- One of a pair of flat links, the upper half of the toggle that snaps a 100 A circuit breaker's contacts open and shut.
- Datum: the knee pin's centre. The upper pin lies 24.4 mm above it. Both pins are 3 mm where the link sits.
- A fixed, hardened 4 mm stop pin stands 14.2 mm up and 11.1 mm forward. With the contacts closed, the link rests on it.
- In a trip the upper pin moves 5.6 mm forward and 2.3 mm up. The link must then lever against the stop pin and throw the knee backward.
- Room for its thickness: 1.4 mm, between the cradle plate and the lower link.
- Push along each link: (2 × 94 N from the springs, estimated, + 79 N from the contacts) / 2 = 134 N.
- 5,000 operations, dry, inside a closed case.
- 200,000 a year.

The link has two jobs: to carry push between two pins, and to act as a lever when the breaker trips. A plain bar would do the first. The second needs a nose that reaches the stop pin.

- **Nose:** 5 mm radius, centred 14.9 mm above the knee and 4.2 mm forward. It touches the stop pin about 14.4 mm above the knee and 10 mm below the upper pin, so the knee is thrown back about 1.4 times as far as the upper pin comes forward. Being round, it can roll and slide on the pin as the link turns.
- **Eyes:** 7 mm wide with 3.1 mm holes, which leaves 0.1 mm of play. Bearing pressure is 134 / (3 × 1.2) = 37 MPa.
- **Thickness:** 1.2 mm, which leaves 0.2 mm in the 1.4 mm room.

Outline and holes are flat, so one press stroke blanks and pierces it. C45 is hardened to 40 HRC because the nose strikes a hardened pin, and a soft one would flatten and shift the closed position. It is then zinc-plated and baked.

The part in OpenSCAD (millimetres):

```openscad
// Upper link. Its nose rests on the stop pin at ON; in a trip that pin levers the knee back until the contacts are wide open.
// Drawn in its place in the breaker at ON, with y forward: the knee pin's centre is at y = 10.2, z = 38.5,
// and the line from there to the upper pin leans 10.4 degrees back from z.

$fn = 96;

T = 1.2;  // the link's thickness
PIN = 3;
STOUT_PIN = 4;
PLAY = 0.1;
EYE = 3.5;
HOLE = PIN + PLAY;
KNEE = [10.2, 38.5];
LINK_PIN = [5.8, 62.5];
STOP_PIN = [18.6, 54.5];
NOSE_R = 5;
KICK = 185;

NOSE = STOP_PIN + (STOUT_PIN / 2 + NOSE_R) * [cos(KICK), sin(KICK)];

// Extrudes a side outline to both sides of x = 0.
module across(half) {
    rotate([90, 0, 90])
        linear_extrude(height = 2 * half, center = true)
            children();
}

module disc(centre, d) {
    translate(centre) circle(d = d);
}

across(T / 2)
    difference() {
        hull() {
            disc(KNEE, 2 * EYE);
            disc(NOSE, 2 * NOSE_R);
            disc(LINK_PIN, 2 * EYE);
        }
        for (centre = [KNEE, LINK_PIN])
            disc(centre, HOLE);
    }
```
